A small gearmotor that swings a prosthetic thumb must be held against its housing, with its worm reaching inside. Take the worm's axis as datum. The housing's flat face spans x from −3.2 to 6.3 mm and has two M2 threads at (−0.8, 7.8) and (3.9, 7.8). The gearbox face stands 3 mm out from it. That face is 12 mm wide by 10 mm high, with a 4 mm boss 0.7 mm tall and M1.6 threads, 2.2 mm deep, at x ±4.5. A bronze sleeve with a 4.5 mm shank and a 5.5 mm collar guides the 3 mm shaft. The sleeve must be seated here, since it takes the worm's thrust toward the motor. The drive slips at 1 N m on a wheel of 6 mm pitch radius, which makes that thrust about 166 N. Ten a year.

Thrust pushes this plate off the housing, so it works as a short cantilever from its two M2 screws. At the screw row the moment is 166 × 7.8 = 1,300 N mm. With the two 2.2 mm holes taken out, 5.7 mm of width remain, and at 3 mm thickness the stress is about 150 MPa. Alloy steel 42CrMo4 carries that with a wide margin.

The outline is 13.8 mm wide round the gearbox and, 1.5 mm below the gearbox's top, steps in to the housing's edge at x −3.2. One 4.5 mm bore seats the sleeve's shank from the worm's side, with a small lead-in, and takes the motor's boss from the other side.

One of the M1.6 heads would meet the housing's wall, so both sink into counterbores 3.2 mm wide and 1.7 mm deep. The 1.3 mm left beneath them lets a 3 mm screw reach 1.7 mm into the gearbox. The webs beside the sleeve's bore are only 0.65 mm there. The plate is milled, tumbled and blackened.

The part in build123d (millimetres):

```python
"""Motor plate. Holds the swing motor on the housing, and takes the worm's thrust."""

import math
from build123d import *

LEAD_IN = 0.3  # the chamfer at a bore's mouth
SLEEVE_SHANK_D = 4.5
SLEEVE_LEAD_IN = 0.15
WALL_FROM, GEARBOX_FACE = 10.4, 13.4  # the motor's wall, from the worm's middle
GEARBOX_SCREWS = (-4.5, 4.5)
HOUSING_X = (-3.2, 6.3)
PLATE_SCREWS = ((-0.8, 7.8), (3.9, 7.8))


def outline(points, r=0.0):
    """A polygon with rounded corners; a third number gives a corner its own radius."""
    corners = []
    for k, p in enumerate(points):
        here = Vector(*p[:2])
        back, on = (Vector(*points[j % len(points)][:2]) - here for j in (k - 1, k + 1))
        half = math.radians(back.get_angle(on)) / 2
        cut = min((p[2] if len(p) > 2 else r) / math.tan(half), 0.48 * back.length, 0.48 * on.length)
        inward = (back.normalized() + on.normalized()) * (cut * (1 - math.sin(half)) * math.tan(half) / math.sin(2 * half)) if cut > 0.05 else None
        corners.append([here + back.normalized() * cut, here + inward, here + on.normalized() * cut] if inward is not None else [here])
    edges = []
    for corner, following in zip(corners, corners[1:] + corners[:1]):
        if len(corner) == 3:
            edges.append(Edge.make_three_point_arc(*corner))
        edges.append(Edge.make_line(corner[-1], following[0]))
    face = Face(Wire(edges))
    return face if face.normal_at().Z > 0 else -face


def prism(face, plane, near, far):
    """An outline, drawn on a plane, from one height above it to another."""
    return Solid.extrude(plane.offset(near).location * face, plane.z_dir * (far - near))


def across(face, y0, y1):
    """An (x, z) outline from y0 to y1."""
    return prism(face, Plane.XZ, -y1, -y0)


def pin(a, b, d):
    a, b = Vector(a), Vector(b)
    return Solid.make_cylinder(d / 2, (b - a).length, Plane(a, z_dir=b - a))


def half_section(points):
    """The (r, z) outline of a turned piece."""
    return Plane.XZ.location * outline(points)


def turned(points, at=Plane.XY):
    return at.location * Solid.revolve(half_section(points), 360, Axis.Z)


CLEAR = {1.6: 1.8, 2: 2.2, 2.5: 2.7, 3: 3.4}


def lead_in(at, into, d, size=LEAD_IN):
    return turned([(0, 0), (d / 2 + size, 0), (0, d / 2 + size)], Plane(at, z_dir=into))


GEARBOX_HEAD_D = 3.2
GEARBOX_HEAD_H = 1.7


def motor_wall_holes(at):
    """The sleeve's seat and the gearbox's screws, about a worm whose Z points at the motor."""
    holes = [pin((0, 0, WALL_FROM), (0, 0, GEARBOX_FACE), SLEEVE_SHANK_D), lead_in((0, 0, WALL_FROM), (0, 0, 1), SLEEVE_SHANK_D, SLEEVE_LEAD_IN)]
    for x in GEARBOX_SCREWS:
        holes += [pin((x, 0, WALL_FROM), (x, 0, GEARBOX_FACE), CLEAR[1.6]), pin((x, 0, WALL_FROM), (x, 0, WALL_FROM + GEARBOX_HEAD_H), GEARBOX_HEAD_D)]
    return [at * hole for hole in holes]


SWING_DRIVE = Plane((0, 0, 0), x_dir=(1, 0, 0), z_dir=(0, 1, 0)).location

side = outline([(-6.9, -5, 1), (6.9, -5, 1), (6.9, 12.2, 1), (HOUSING_X[0], 12.2, 1), (HOUSING_X[0], 3.5, 1.6), (-6.9, 3.5, 1)])
with BuildPart() as part:
    add(across(side, WALL_FROM, GEARBOX_FACE))
    add(motor_wall_holes(SWING_DRIVE), mode=Mode.SUBTRACT)
    add([pin((x, WALL_FROM, z), (x, GEARBOX_FACE, z), CLEAR[2]) for x, z in PLATE_SCREWS], mode=Mode.SUBTRACT)

result = part.part
```
